When a pane is turned in its own plane on our glass handler, it must lock every 45° from −90° to +90°. I need the ring that the lock drops into. It is fixed to the rear of a round steel plate, 190 mm in diameter, that turns with the pane; the datum is their common axis.

The lock is a fixed spring plunger with an 8 mm pin, 80 mm from the axis, and it enters the ring by 5.5 mm. On the opposite side a fixed post of 18 mm diameter stands 56 mm from the axis. Use it to stop the rotation just past the last lock position. The ends of four screws, on a 66 mm circle in the plate, must stay uncovered.

A pane gripped 50 mm off centre twists with 123 N m. Outdoor work, 60 rings a year.

The twist puts 123 N m / 0.08 m = 1.5 kN on the pin. On 8 × 5.5 mm of contact that is 35 MPa, so plain S355 of 6 mm does, laser-cut and zinc plated against rust on its bare sliding face.

The five openings are slots, not round holes. Each is 10.3 mm long radially, so the pin finds it even if the plunger's radius is a little out. Across that it is 8.3 mm wide, which limits the play in rotation to 0.3 mm at the pin.

The ring is 190 mm outside, like its plate, which leaves nearly 10 mm beyond the slots. The 86 mm bore keeps the plate's screws free.

Four M8 screws fasten it. Two of them sit 56 mm from the axis, and their heads meet the post at 90.5° either way, so the stops need no parts of their own.

The model, in CadQuery:

```python
"""Index ring."""

from math import asin, cos, degrees, radians, sin
import cadquery as cq

TURN_RANGE = 90
OVERTURN = 0.5
INDEX_STEP = 45
LOCK_SLOT = (10.3, 8.3)  # long across the travel, so that the pin always finds it
INDEX_RING = (190, 86, 6)
TURN_LOCK_R, TURN_STOP_R = 80, 56
TURN_STOP_D = 18


def polar(r, angle):
    return r * cos(radians(angle)), r * sin(radians(angle))


SIDES = (-1, 1)
TURN_END = TURN_RANGE + OVERTURN
RING_SCREWS = [polar(TURN_STOP_R, 180 + s * (TURN_END + 2 * degrees(asin((13 + TURN_STOP_D) / 4 / TURN_STOP_R)))) for s in SIDES]  # heads of 13 meet the stop
RING_SCREWS += [polar(TURN_LOCK_R, 180 + s * 20) for s in SIDES]


def make_index_ring():
    return (
        cq.Workplane("XY")
        .circle(INDEX_RING[0] / 2)
        .circle(INDEX_RING[1] / 2)
        .extrude(INDEX_RING[2])
        .pushPoints(RING_SCREWS)
        .circle(9 / 2)
        .cutBlind(INDEX_RING[2])
        .polarArray(TURN_LOCK_R, -TURN_RANGE, 2 * TURN_RANGE, 2 * TURN_RANGE // INDEX_STEP + 1)
        .slot2D(*LOCK_SLOT)
        .cutBlind(INDEX_RING[2])
    )


result = make_index_ring()
```
